Four M2 screws hold a robot's two servos, and each is driven from outside into a nut that no spanner can reach. Design the piece that stops the nut from turning and falling out.

The datum is the screw's axis where it leaves the back of an upright plate. The thin nut, 4 mm across flats, bears there, and the screw's end stands out 1.5 mm. The decks' faces lie 7.5 mm above and below the axis. The upper deck, 3 mm thick, has a 3.3 mm square slot centred 3.5 mm behind the plate; the lower deck is fitted later. The servo's case begins 2.5 mm to one side of the axis, and at two of the four places its wires pass 5.3 mm behind the plate.

The only load is light tightening by hand. 8,000 a year, indoors.

Depth is the scarce dimension: the wires leave 5.3 mm, so the keeper is 5 mm deep. I cut it by laser from 3 mm MDF and stand it on edge, square to the plate. Centred on the axis it reaches 1.5 mm to each side and stays 1 mm clear of the case.

A notch in its front edge, 4.1 mm high and 1.4 mm deep, takes the nut by two flats with 0.1 mm play. A narrower notch, 2.4 mm high, goes on to 2.2 mm depth for the screw's end and leaves 2.8 mm of wood behind it.

The notch stops the nut from turning, but alone it doesn't stop it from falling out. It is open at both sides of the sheet, and the case shuts only one: with the screw out, a loose nut could slide out at the other, the way it went in. There its corner stands 0.8 mm out of the wood, and a drop of epoxy bonds it to the keeper once the screw is tight, clear of the thread and before the lower deck is fitted. The screw can come out once the epoxy has set, and the nut stays.

The body is 15 mm high and fills the space between the decks. A 3 mm tab at the top, 2.7 mm long, enters the deck's slot, and the lower deck shuts the keeper in, so it needs no fastener. The tab's tip is rounded to find the slot.

The part in OpenSCAD (millimetres):

```openscad
// Nut keeper. Stands square behind a servo plate, tabbed into the upper deck; its notch traps the servo's nut by two flats.
//
// Drawn lying flat: x runs back from the plate, y up, and the screw's axis lies at y = 0, z = SHEET / 2.

$fn = 96;

SHEET = 3; // MDF
PLAY = 0.3;
TAB_LENGTH = SHEET - PLAY;
TAB_LEAD = 1; // the rounded corners lead a tab in
DECK_GAP = 15;
KEEPER_WIDTH = 5;
KEEPER_NUT = [1.4, 4.1]; // open at both sides: the case shuts one, and a drop of epoxy holds the nut at the other
KEEPER_TIP = [2.2, 2.4];

high = DECK_GAP / 2;
tip = DECK_GAP / 2 + TAB_LENGTH;
tab = KEEPER_WIDTH - SHEET;
eps = 0.01;

module outline() {
    // the back strip, rounded, runs up into the tab
    offset(r = TAB_LEAD) offset(delta = -TAB_LEAD)
        translate([tab, -high]) square([SHEET, high + tip]);
    // the square front stops under the deck
    translate([0, -high]) square([tab + SHEET / 2, DECK_GAP]);
}

module notch(size) {
    translate([-eps, -size[1] / 2]) square([size[0] + eps, size[1]]);
}

module keeper() {
    linear_extrude(height = SHEET)
        difference() {
            outline();
            notch(KEEPER_NUT);
            notch(KEEPER_TIP);
        }
}

keeper();
```
